- Part of the slide of a hat stretcher, whose moving wooden half tips forwards under load. This piece reaches ahead of that half and props it on a rail.
- Datum: the moving half's flat face, X = 0, positive forwards; Z = 0 on the baseboard.
- It is anchored in the moving half: upright-grain hardwood about 74 mm deep at Z 54, solid above a rail groove that ends at Z 42.
- At X 56 it carries an acetal pad, 10 mm across and 15 mm long, which stands on the rail at Z 39.
- Ahead lies the fixed half's pocket: 20 mm wide, Z 34 to 64 with round ends, floor at X 67 when the tool is shut.
- The pad pushes up with 217 N; a strong user can make that 1.26 kN.
- It must never work loose in damp air. Yearly need: 300.

This is a cantilever with its load 56 mm from the wood, so bending sets the diameter. A 16 mm bar sees 217 x 56 / 402 = 30 MPa, and about 175 MPa in misuse, which free-cutting steel carries.

I saw it from bright bar, 125 mm long. It is blackened, then rubbed bright where it enters the wood, degreased and glued 60 mm deep with epoxy, since wood glue holds poorly on steel and can soften in damp air. The other 65 mm reach forward and stop 2 mm short of the pocket's floor.

Its axis lies at Z 54. That leaves 4 mm of wood above the rail groove and 2 mm of air in the pocket. It also places the pad: a flat-bottomed 10 mm hole, drilled from below to the bar's centre, seats the pad's top at Z 54, so its foot meets the rail at Z 39 without adjustment. The bar runs on 4 mm past that hole.

CAD program (CadQuery, mm):

```python
"""Guide dowel. Z = 0 is the bar's own axis, 54 mm above the baseboard."""

import cadquery as cq

GUIDE_D = 16
GUIDE_SEAT = 60
GUIDE_REACH = 65
PAD_D = 10
PAD_X = 56

dowel = (
    cq.Workplane("YZ")
    .workplane(offset=-GUIDE_SEAT)
    .circle(GUIDE_D / 2)
    .extrude(GUIDE_SEAT + GUIDE_REACH)
    .copyWorkplane(cq.Workplane("XY", origin=(PAD_X, 0, 0)))
    .circle(PAD_D / 2)
    .cutBlind(-GUIDE_D / 2)
)

result = dowel
```
